This is the right half of the front face of a small dozer blade that pushes rubble with 25 kN. Measure from the foot of its front face, at the blade's middle. The end plate's inner face is 730 mm to the right. A top strip lies 402 mm up, with the face 52 mm further back there, and a 45 degree strip cuts the upper outer corner by 40 mm. The back plate stands 75 mm behind the foot. A flat sole plate closes the blade below: its top lies 3.4 mm below the foot, and the rear corner of the board's lower edge stands on it and is welded there. A wear edge, 12 mm thick, lies flat on the lowest 74 mm of the face, which leans 20 degrees from upright with its foot forward. Its three M10 screws sit 45 mm up that slope, at 115, 365 and 615 mm. Build 30 a year.

Rubble should roll forward off the blade instead of climbing over it, so the face is hollow. It stands upright above and turns forward by 20 degrees below, through a 300 mm radius. The piece is 10 mm S355 plate, laser cut and rolled.

Below the curve about 100 mm stay flat. The wear edge needs 74 of them, so it seats without rocking.

The wear edge's screws go into M10 threads tapped through the plate. At 10 mm that is one diameter of thread, and it matters because the space behind is closed once the blade is welded and no nut could be reached.

The upper outer corner is cut at 45 degrees to meet its strip. Top, end, middle and lower edges are left straight for welding, and the board closes a box with the back plate, which carries the push to the arms.

The model, in build123d:

```python
"""Right mouldboard.

The origin is the blade's pivot, with x to the rear, y to the right and z up. The foot of the front face lies at x = -540.3, z = -258.6."""

import math
from build123d import *

BLADE_W = 1480
BLADE_LOW = -272
BLADE_TOP = 153
BLADE_CORNER = 40
BLADE_T, BOARD_X, BOARD_KNEE, BOARD_LEAN, BOARD_R = 10, -488, -115, 20, 300
EDGE_Y = 365
EDGE_BOLTS = (-250, 0, 250)


def sin(a):
    return math.sin(math.radians(a))


def cos(a):
    return math.cos(math.radians(a))


def tan(a):
    return math.tan(math.radians(a))


def outline(points):
    """A face through corners (x, y) or rounded corners (x, y, radius)."""
    marks = []
    for k, p in enumerate(points):
        before, here, after = (Vector(*q[:2]) for q in (points[k - 1], p, points[(k + 1) % len(points)]))
        if len(p) == 2:
            marks.append([here])
            continue
        u, v = (before - here).normalized(), (after - here).normalized()
        half = u.get_angle(v) / 2
        marks.append([here + u * (p[2] / tan(half)), here + (u + v).normalized() * (p[2] / sin(half) - p[2]), here + v * (p[2] / tan(half))])
    edges = []
    for mark, following in zip(marks, marks[1:] + marks[:1]):
        edges += [Edge.make_three_point_arc(*mark)] if len(mark) == 3 else []
        edges += [Edge.make_line(mark[-1], following[0])] if (mark[-1] - following[0]).length > 1e-6 else []
    face = Face(Wire(edges))
    return face if face.normal_at().Z > 0 else -face


def pane(x0, x1, y0, y1, low=0, high=0):
    """A rectangle, with its lower and upper corners cut off."""
    bottom = [(x0, y0 + low), (x0 + low, y0), (x1 - low, y0), (x1, y0 + low)] if low else [(x0, y0), (x1, y0)]
    top = [(x1, y1 - high), (x1 - high, y1), (x0 + high, y1), (x0, y1 - high)] if high else [(x1, y1), (x0, y1)]
    return outline(bottom + top)


def strip(line, t, r):
    """The section of a bent sheet: one face follows the line, the metal lies on its left. r is the inside radius, unless a corner has its own."""
    ways = [(Vector(*b[:2]) - Vector(*a[:2])).normalized() for a, b in zip(line, line[1:])]
    near, far = [], []
    for p, u, v in zip(line, ways[:1] + ways, ways + ways[-1:]):
        q = Vector(*p[:2]) + Vector(-u.Y - v.Y, u.X + v.X) * (t / (1 + u.dot(v)))
        turn, inside = u.cross(v).Z, p[2] if len(p) > 2 else r
        radii = ((), ()) if abs(turn) < 1e-9 else ((inside + t * (turn > 0),), (inside + t * (turn < 0),))
        near.append((*p[:2], *radii[0]))
        far.append((q.X, q.Y, *radii[1]))
    return outline(near + far[::-1])


BLADE_IN = BLADE_W / 2 - BLADE_T
BOARD_LOW = BLADE_LOW + BLADE_T * (1 + sin(BOARD_LEAN))
BOARD_FOOT = (BOARD_X - (BOARD_KNEE - BOARD_LOW) * tan(BOARD_LEAN), BOARD_LOW)
BOARD_LINE = [(BOARD_X, BLADE_TOP - BLADE_T), (BOARD_X, BOARD_KNEE, BOARD_R), BOARD_FOOT]
EDGE_PLANE = Plane((BOARD_FOOT[0], 0, BOARD_FOOT[1]), (sin(BOARD_LEAN), 0, cos(BOARD_LEAN)), (-cos(BOARD_LEAN), 0, sin(BOARD_LEAN)))
EDGE_BOLT_UP = 45


def blade_front_view(half):
    """The inside of the blade's end plates and top strip."""
    return pane(-BLADE_IN, BLADE_IN, BLADE_LOW, BLADE_TOP - BLADE_T, high=BLADE_CORNER) & pane(-BLADE_IN, 0 if half else BLADE_IN, BLADE_LOW, BLADE_TOP)


def make_left_mouldboard():
    # Rolled in two halves
    with BuildPart() as part:
        with BuildSketch(Plane.XZ):
            add(strip(BOARD_LINE, BLADE_T, BOARD_R))
        extrude(amount=BLADE_IN)
        extrude(Plane.YZ * blade_front_view(True), amount=700, dir=(-1, 0, 0), mode=Mode.INTERSECT)
        for y in EDGE_BOLTS:
            add(Solid.make_cylinder(5, BLADE_T, Plane(EDGE_PLANE.from_local_coords((EDGE_BOLT_UP, y - EDGE_Y, 0)), z_dir=-EDGE_PLANE.z_dir)), mode=Mode.SUBTRACT)
    return part.part


piece = make_left_mouldboard()

with BuildPart() as part:
    add(piece)
    mirror(about=Plane.XZ, mode=Mode.REPLACE)

result = part.part
```
